When a pool robot's pump stops, its felt filter bag would collapse onto the intake flaps. Each of the bag's two lobes needs a support that holds it open. It plugs into the lid, into two sockets 244 mm apart with a bore of 4.94 mm, which begin 2 mm above the lid's face and end 16 mm above it. The felt's inner face should lie 140.5 mm above the lid.

Between the sockets a flap, 184 mm wide, swings up to about 50 mm above the lid and must stay free. The bag's ends are 138 mm either side of the middle. Wet felt weighs only a few newtons, but an owner tugging the bag off may pull the top sideways with 20 N. Chlorinated water; no sharp edges against the felt. Make 40,000 a year.

A single hoop of round wire spans the flap, has no edges to cut the felt, and lets water and dirt pass. It is bent from 5 mm stainless 316, for the chlorine.

The 20 N tug sets the thickness. Each leg takes 10 N at 122 mm above its socket, or 1.2 N m; over 12.3 mm³ that is 99 MPa, about half the yield of annealed 316.

The legs stand 244 mm apart, well outside the flap. The crossbar's middle is 138 mm above the lid, so its top touches the felt at 140.5 mm. The two corners have a bend radius of 15 mm, three times the wire, which is easy to bend and gentle to the bag.

The wire is slightly thicker than the sockets, and the legs are bent a little further than they sit. They spring against the sockets and hold without a fastener. It takes just two bends in one plane. Square ends, at 0.06 mm over the bore, would catch on the sockets and shave them. Both therefore have a chamfer of 0.5 mm, which narrows them to 4 mm, so that they enter the bore freely.

The part in build123d (millimetres):

```python
"""Bag support."""

from functools import cache
from build123d import *

BODY_Z = 30
BAG_T = 1.5
BAG_TOP = 172
SUPPORT = (122, 76)
SUPPORT_D = 5
SUPPORT_LEAD = 0.5  # chamfer of the ends, which are a little thicker than their sockets
SUPPORT_FOOT, SUPPORT_TOP, SUPPORT_BEND = BODY_Z + 2, BAG_TOP - BAG_T - SUPPORT_D / 2, 15


@cache
def make_bag_support():
    """Drawn as it sits, with the lid's face at Z = 30; it is made with its legs bent a little further, so that they spring against their sockets."""
    x, top, foot = SUPPORT[0], SUPPORT_TOP, SUPPORT_FOOT
    with BuildPart() as wire:
        with BuildLine(Plane.XZ) as path:
            FilletPolyline((-x, foot), (-x, top), (x, top), (x, foot), radius=SUPPORT_BEND)
        with BuildSketch(Plane.XY.offset(foot)):
            with Locations((-x, 0)):
                Circle(SUPPORT_D / 2)
        sweep(path=path.line)
        chamfer(edges().group_by(Axis.Z)[0], SUPPORT_LEAD)
    return wire.part


result = make_bag_support()
```
